A gearbox with a 60 mm square flange must be joined to the coupling housing of an electric cylinder, whose end face lies 16 mm in front of the flange. Both are centred on one axis. The gearbox has a pilot of 49.95 x 3 mm and four M5 screws at (±24.75, ±24.75). The housing is 60 mm square with a 36 mm bore, M5 threads on the two centre lines 23.5 mm from the axis, and a 3 mm dowel standing 3 mm out at (-23, 10). A 30 mm coupling hub, already on the gearbox's shaft, must pass through with its clamp screw, whose head reaches out to a circle of 32 mm. The joint carries 19 N·m at the peak and the weight of motor and gearbox, but no thrust. Through it the housings share the motor's earth. A cable bracket needs two M6 screws 34 mm apart on the -x side. Quantity: 500 a year.

Two screw patterns have to meet in one plate without their heads colliding. The gearbox's screws go into four M5 threads near the corners. The plate's own M5 screws sit on the centre lines, in counterbores 9 mm deep from the gearbox side. Their 5 mm heads then end below the floor of the pilot recess, which is 50 mm across and 3.5 mm deep.

At 19 N·m each of these screws has to hold 19 / (4 x 0.0235) = 202 N by friction, which is little for an M5.

A 33 mm opening passes the coupling hub, and a spigot of 35.95 x 3 mm centres the plate in the housing. It is milled from square 6061 bar, with the corners cut by 5 mm, and anodised. Spigot, pilot recess and threads are masked and stay bare, because the anodised film would cut the housing off from the motor's earth. The bracket's M6 threads are 8 mm deep at mid-thickness, clear of both patterns.

The part in build123d (millimetres):

```python
"""Adapter plate."""

import math
from collections import namedtuple
from build123d import *

PLATE_T = 16
LEAD_IN, EDGE = 0.5, 0.3  # chamfers at seats and spigots; at small bores and free edges
SLIP = 0.05
TIGHT = 0.02  # onto a hole that a dowel slips into
AIR = 0.5  # a recess is this much deeper than its spigot
PITCH = {2: 0.4, 2.5: 0.45, 3: 0.5, 4: 0.7, 5: 0.8, 6: 1}
CLEAR = {2: 2.4, 2.5: 2.8, 3: 3.4, 4: 4.5, 5: 5.5, 6: 6.6}
SINK = {2: 4, 2.5: 5, 3: 6.5, 4: 8, 5: 9, 6: 11}  # counterbores for ISO 4762 heads
DOWEL_D, DOWEL_L, DOWEL_IN, DOWEL_TIP = 3, 8, 5, 0.7  # ISO 8734; how deep it is pressed in; room under the reamer
DOWEL_SLIP = (DOWEL_D + TIGHT, DOWEL_L - DOWEL_IN + 1)
PLATE_DOWEL = (-23, 10)
UP = (0, 0, 1)
DOWN = (0, 0, -1)
LEFT = (-1, 0, 0)
Turning = namedtuple("Turning", "outside inside grooves", defaults=[(), ()])


def polar(radius, angle):
    return radius * math.cos(math.radians(angle)), radius * math.sin(math.radians(angle))


def pinwheel(x, y):
    """A place and its three quarter turns."""
    return [(x, y), (-y, x), (-x, -y), (y, -x)]


FRAME, PILOT_D, PILOT_H, MOUNT_CIRCLE = 60, 50, 3, 70  # the 60 mm servo flange: pilot 50, four M5 on a circle of 70
MOUNT_HOLES = pinwheel(*polar(MOUNT_CIRCLE / 2, 45))
BLANK_D = 82  # round about the corners of that flange
CORNER_CUT, SIDE_HOLE_Y, SIDE_THREAD = 5, 17, 8
HOUSING_BORE = 36
HOUSING_SPIGOT_H = 3
PLATE_BORE = 33
PLATE_SINK = 9
PLATE_HOLES = pinwheel(23.5, 0)
ADAPTER_PLATE = Turning([(BLANK_D, 0), (BLANK_D, PLATE_T), (HOUSING_BORE - SLIP, PLATE_T), (HOUSING_BORE - SLIP, PLATE_T + HOUSING_SPIGOT_H, LEAD_IN)],
                        [(PILOT_D, 0, LEAD_IN), (PILOT_D, PILOT_H + AIR), (PLATE_BORE, PILOT_H + AIR, LEAD_IN), (PLATE_BORE, PLATE_T + HOUSING_SPIGOT_H)])


def half_section(turning):
    """The half section of a turned shape, in the XZ plane."""
    inside = turning.inside or [(0, turning.outside[0][1]), (0, turning.outside[-1][1])]
    corners = [(d / 2, z, *more) for d, z, *more in [*turning.outside, *reversed(inside)]]
    with BuildSketch(Plane.XZ) as section:
        with BuildLine():
            for last, corner in zip([corners[-1], *corners], corners):
                RadiusArc(last[:2], corner[:2], -corner[3]) if len(corner) > 3 else Line(last[:2], corner[:2])
        make_face()
        for r, z, size in (corner[:3] for corner in corners if len(corner) > 2 and corner[2]):
            vertex = section.vertices().sort_by_distance((r, z))[0]
            chamfer(vertex, size) if size > 0 else fillet(vertex, -size)
        for root, mouth, start, end in turning.grooves:
            with Locations((mouth / 2, (start + end) / 2)):
                Rectangle(abs(root - mouth), end - start, mode=Mode.SUBTRACT)
    return section.sketch


def drilled_at(points, z, way):
    """The mouths of holes in a face at z that looks along way."""
    return [Plane((x, y, z), z_dir=way).location for x, y in points]


def side_mouth(x, y, z, way):
    return Plane((x, y, z), x_dir=UP, z_dir=way).location


def core_depth(d, thread):
    """How deep the tap drill's full diameter goes under a blind thread."""
    return thread + 2 * PITCH[d]


def blind_thread(d, thread):
    """The room of a blind tapped hole, from its mouth down."""
    core, depth = (d - PITCH[d]) / 2, core_depth(d, thread)
    with BuildPart() as room:
        with BuildSketch(Plane.XZ):
            Polygon((0, 0), (0, -depth), (core, -depth), (core, -thread), (d / 2, -thread), (d / 2, 0), align=None)
        revolve(axis=Axis.Z)
    return room.part


def dowel_hole(d, depth):
    """The room of a reamed dowel hole with its lead-in, from its mouth down."""
    r, core = d / 2, DOWEL_D / 2 - 0.1
    with BuildPart() as room:
        with BuildSketch(Plane.XZ):
            Polygon((0, 0), (0, -depth - DOWEL_TIP), (core, -depth - DOWEL_TIP), (core, -depth), (r, -depth), (r, -EDGE), (r + EDGE, 0), align=None)
        revolve(axis=Axis.Z)
    return room.part


def cut_square(width):
    """The plate's outline: a square with its corners cut off."""
    with BuildSketch() as outline:
        Rectangle(width, width)
        chamfer(outline.vertices(), CORNER_CUT)
    return outline.sketch


with BuildPart() as plate:
    revolve(half_section(ADAPTER_PLATE), Axis.Z)
    extrude(cut_square(FRAME), 2 * PLATE_T, mode=Mode.INTERSECT)
    with Locations(*MOUNT_HOLES):
        Hole(5 / 2)
    with Locations(*drilled_at(PLATE_HOLES, 0, DOWN)):
        CounterBoreHole(CLEAR[5] / 2, SINK[5] / 2, PLATE_SINK)
    with Locations(*[side_mouth(-FRAME / 2, side * SIDE_HOLE_Y, PLATE_T / 2, LEFT) for side in (-1, 1)]):  # for a cable bracket
        add(blind_thread(6, SIDE_THREAD), mode=Mode.SUBTRACT)
    with Locations((*PLATE_DOWEL, PLATE_T)):
        add(dowel_hole(*DOWEL_SLIP), mode=Mode.SUBTRACT)

result = plate.part
```
